Please design the axle of a two-sided hand trolley. All positions are from the trolley's middle, the same on both sides. The axle passes through the frame's leg blocks (8.3 mm holes, faces at 112.5 and 139.5). Inside each block a link turns on it: a flat eye 2 mm thick with an 8.3 hole, its inner face at 110.4. The links mustn't wander inward, and the axle itself must stay centred. Outside, a wheel cluster turns on it in an 8.2 bore from 149 to 189. A cap with a blind bore follows, its floor at 198.2, pinned by an R-clip of 2 mm wire at 194.

The axle goes in from one side, through everything in the frame. The load is 300 N on the two clusters, shared evenly, or 210 N on one alone, acting at 169; the legs carry it at 126. It sees rain and grit. We need 100,000 a year.

The bores call for an 8 mm rod. Anything that holds the links has to be made after the rod is in, since it must first pass 8.3 mm holes. So I pinch the rod in place: at 108.2 from the middle, over 4 mm, it is squeezed to a waist of 5.2, and the metal rises into ears 11.2 across. They can't pass the eyes, sit 0.2 mm inside the links, and so keep both links and axle in place without another part.

That needs a ductile steel: cold-drawn C10C, cropped, chamfered 0.5 and zinc plated. Each cluster bends the axle with 150 N × 43 mm = 6.5 N m, constant between the legs. At the pinch that is about 140 MPa, or 185 with 210 N on one cluster alone, against a yield of roughly 300.

Cross holes of 2.5 at 194 take the clips. They lie outside the clusters, where there is no bending. The rod is 396 long and ends 0.2 short of the caps' floors.

CAD program (CadQuery, mm):

```python
"""Axle. Pinched once it is in the frame: the ears keep the links against the blocks, and the axle in its place."""

import cadquery as cq

TUBE_WALL = 1
RIVET_PLAY = 0.1
AXLE = 8
PINCH_L, PINCH_WAIST, PINCH_EARS, PINCH_T = 4, 5.2, 11.2, 2  # ears pinched up on the axle, inside each link
TRACK = 169  # middle of the trolley to middle of a cluster
BOSS_Z = 20
WASHER, END_PLAY = 1.6, 0.2  # ISO 7089 M8
CLIP_WIRE = 2
CLIP_HOLE = 2.5
CAP_X, CLIP_UP = TRACK + BOSS_Z + WASHER + END_PLAY, 3.2
CLIP_X = CAP_X + CLIP_UP
AXLE_END = CLIP_X + 2 * CLIP_WIRE
LEG_X = 126
BOSS_X = 13.5
LINK_X = LEG_X - BOSS_X - RIVET_PLAY
PINCH_X = LINK_X - 2 * TUBE_WALL - END_PLAY - PINCH_L / 2


def cropped_rod(d, length):
    return (
        cq.Workplane("ZY")
        .workplane(offset=-length / 2)
        .circle(d / 2)
        .extrude(length)
        .faces("|X")
        .edges()
        .chamfer(0.5)
    )


def axle_blank():
    rod = cropped_rod(AXLE, 2 * AXLE_END)
    holes = (
        cq.Workplane("XZ")
        .rarray(2 * CLIP_X, 1, 2, 1)
        .circle(CLIP_HOLE / 2)
        .extrude(AXLE, both=True)
    )
    return rod.cut(holes)


blank = axle_blank()
waists = (
    cq.Workplane("XY")
    .rarray(2 * PINCH_X, PINCH_WAIST + AXLE, 2, 2)
    .box(PINCH_L, AXLE, AXLE)
)
ears = (
    cq.Workplane("XY")
    .rarray(2 * PINCH_X, 1, 2, 1)
    .box(PINCH_L, PINCH_EARS, PINCH_T)
)
axle = blank.cut(waists).union(ears)

result = axle
```
